A technician's finger swings this handle 90° forward and down to unlatch a fibre transceiver, then pulls the module out by it with up to 12.5 N. From its pivot axis and the module's centreline, in mm: the body's groove is 0.9 wide and supports the axle from 4.4 to 5.8 out; a latch lever's deck, 0.61 below the axis and up to 2.7 out, must go down by 0.3 to 0.5. Shut, the hand bar, which gets a plastic grip 1.8 thick moulded onto it, lies 3.7 behind and 9.25 above, over a bridge whose top is 8.3 above, and the legs pass body cheeks 6.05 out, with jambs 6.35 out to hold them. The nose may be 14 wide, and a 12.1-wide dust plug stands between the legs. The service range is 0 to 70 °C, with 200,000 made a year.

Handle, axle, cam and detent spring can all be one wire: stainless spring steel 301, 0.8 mm thick, formed in one run with a single 0.8 mm centreline bend radius.

The wire's two ends are cranks with 0.65 mm of throw. They start 5° below level and finish 5° past the bottom, so they drop 0.59 mm. After 0.15 mm of lash the deck goes down 0.44 mm. Ending near dead centre, they are hardly pushed back by the lever.

The legs stand 6.5 mm out, which makes the bail 13.8 mm wide and leaves 0.05 mm beside the dust plug. Their inner faces are 6.1 mm out, so each must spread by 0.25 mm to pass its jamb. Above a knee 5.3 mm over the axle they lean back by 43° to reach the bar's place.

Pulled open, each leg carries 6.25 N × 3.7 mm = 23 N·mm, or 460 MPa, which hard spring wire stands.

The model, in CadQuery:

```python
"""Bail."""

import math

import cadquery as cq

BRIDGE_Z = 10.4
CHANNEL_Z = 2.5
WIRE_D = 0.8
WIRE_R = 0.8
BAIL_X = 6.5
GRIP_D = 1.8
AXLE_Y, AXLE_Z, KNEE_Z, HANDLE_Y = -5.8, CHANNEL_Z - WIRE_D / 2, 7.4, -2.1
HANDLE_Z = BRIDGE_Z + GRIP_D / 2 + 0.05  # the bridge takes a push on the grip
CRANK_X = (1.0, 2.6, 3.55)
THROW = 0.65
CRANK_DIP = 5
CRANK = cq.Vector(
    0,
    -THROW * math.cos(math.radians(CRANK_DIP)),
    -THROW * math.sin(math.radians(CRANK_DIP)),
)
HALF_BAIL = [
    *[(x, CRANK.y, CRANK.z) for x in CRANK_X[:2]],
    (CRANK_X[2], 0, 0),
    (BAIL_X, 0, 0),
    (BAIL_X, 0, KNEE_Z - AXLE_Z),
    (BAIL_X, HANDLE_Y - AXLE_Y, HANDLE_Z - AXLE_Z),
]
BAIL_PATH = [*HALF_BAIL, *[(-x, y, z) for x, y, z in reversed(HALF_BAIL)]]

path = cq.Wire.makePolygon([cq.Vector(*p) for p in BAIL_PATH]).fillet(WIRE_R)

result = cq.Workplane("YZ", origin=BAIL_PATH[0]).circle(WIRE_D / 2).sweep(path)
```
